A 140 mm bore air cylinder is held together by four tie rods. This flange anchors them and bolts the cylinder to a pedestal. x and y are from the cylinder's axis.

- Tie rods: M14 × 1.5 ends at x ±62, y ±62 mm, with 17 mm of thread including run-out. They are screwed home from the cylinder side.
- Pedestal: four M16 screws at x ±61, y ±104 mm, with 24.4 mm washers.
- The cylinder's 69.9 mm boss passes through and on into the pedestal.
- The cylinder's end, 150 mm across, sits on the flange.
- A retaining ring of 309 mm bore must pass over it.
- Worst pull: 29.8 kN through the tie rods, out through the screws.
- Clean room air outside the vacuum, −5 to 60 °C; 120 a year.

The tie rods pull 42 mm inside the screws, so the flange bends between them. Two rods carry 14.9 kN, giving 626 N·m. That bending runs on between the rods, and across the bore the section is only 105 mm wide and 19 mm thick, so the stress is 99 MPa.

S235 yields at more than twice that and holds steel threads well. The part stays outside the vacuum, so nickel-plated mild steel is enough and costs less than stainless.

The 19 mm thickness takes the 17 mm rod ends, which stay 2 mm short of the pedestal face. The M14 × 1.5 threads are in the flange itself, so no nuts are needed underneath. The M16 holes are 17.5 mm, because the boss in the 70 mm bore does the centring.

The blank is cut from plate and milled: 276 mm round, which passes the ring, with flats at 175 mm where no screw needs the metal.

The part in CadQuery (millimetres):

```python
"""Cylinder flange."""

import cadquery as cq

EDGE = 0.5
CLEAR = {4: 4.5, 5: 5.5, 6: 6.6, 16: 17.5}
TIE_M = 14
TIE_SPACING = 124
BOSS_D = 70
FLANGE_D = 276
FLANGE_W = 175
FLANGE_T = 19
BOLT_M, BOLT_GRID = 16, (122, 208)


def flange_blank():
    sides = cq.Workplane("XY").rect(FLANGE_W, 2 * FLANGE_D).extrude(FLANGE_T)
    return cq.Workplane("XY").circle(FLANGE_D / 2).extrude(FLANGE_T).intersect(sides)


flange = (
    flange_blank()
    .faces(">Z")
    .workplane(origin=(0, 0, FLANGE_T))
    .hole(BOSS_D)
    .faces("<Z or >Z")
    .edges()
    .chamfer(EDGE)
)
flange = (
    flange.faces(">Z")
    .workplane(origin=(0, 0, FLANGE_T))
    .rarray(*BOLT_GRID, 2, 2)
    .hole(CLEAR[BOLT_M])
)
flange = (
    flange.faces(">Z")
    .workplane(origin=(0, 0, FLANGE_T))
    .rarray(TIE_SPACING, TIE_SPACING, 2, 2)
    .hole(TIE_M)
)

result = flange
```
